- Carries the right armrest of a one-seat vehicle above a cross beam at seat height.
- Datum: the beam's top face. The beam is 60 mm wide fore and aft and 20 thick, with two 9 mm holes 38 mm apart along the direction of travel.
- The armrest's metal core rests 105 mm above the datum. It is 20 mm wide, with two 9 mm holes directly above the beam's.
- A rider getting up leans on the armrest with half his weight: 500 N, 150 mm ahead of the middle of the hole pair.
- He may also push sideways with 300 N, 30 mm above the core's underside.
- The armrest must come off from below, without disturbing its core.
- Three a year.

The faces above and below are parallel and their holes line up, so a piece of flat bar sawn to 105 mm does the job. It is 6061, 60 × 20 mm, as wide as the beam and as thick as the core.

Leaning on the armrest gives 500 × 150 = 75 N m along the 60 mm side, only 7 MPa. The sideways push is worse: 300 N × 135 mm = 40.5 N m across 20 mm. With the two screw holes taken out of the section, that is about 10 MPa.

The joint matters more than the bar. Over half the thickness, 10 mm, the sideways moment pulls with 4 kN, or 2 kN on each of two M8 screws. Their threads are 18 mm deep and keep 6 mm of metal on each side. Both ends are tapped alike, so the lower screws release upright, core and armrest together.

The part in CadQuery (millimetres):

```python
"""Right armrest upright."""

import math
import cadquery as cq

PITCH = {3: 0.5, 4: 0.7, 5: 0.8, 6: 1, 8: 1.25, 10: 1.5, 12: 1.75}  # coarse threads, ISO 261
PAN_Z = 685
BEAM_Y = 183
BEAM_SIZE = (536, 60, 20)
UPRIGHT_SCREWS_Y = (164, 202)
BAR = 20
BAR_Z = {1: 790, -1: 880}


def tap(size, depth):
    """A blind tapped hole down from the origin: the thread, and three pitches more of core hole."""
    core, floor = (size - PITCH[size]) / 2, depth + 3 * PITCH[size]
    tip = floor + core * math.tan(math.radians(20))
    return (
        cq.Workplane("XZ")
        .polyline([(0, 0), (size / 2, 0), (size / 2, -depth), (core, -depth), (core, -floor), (0, -tip)])
        .close()
        .revolve(360, (0, 0), (0, 1))
    )


def upright(side):
    height = BAR_Z[side] - PAN_Z
    bar = cq.Workplane("XY").box(BAR, BEAM_SIZE[1], height, centered=(True, True, False))
    top = tap(8, 18)
    bottom = top.mirror("XY")
    for y in UPRIGHT_SCREWS_Y:
        bar = bar.cut(bottom.translate((0, y - BEAM_Y, 0)))
        bar = bar.cut(top.translate((0, y - BEAM_Y, height)))
    return bar


result = upright(1)
```
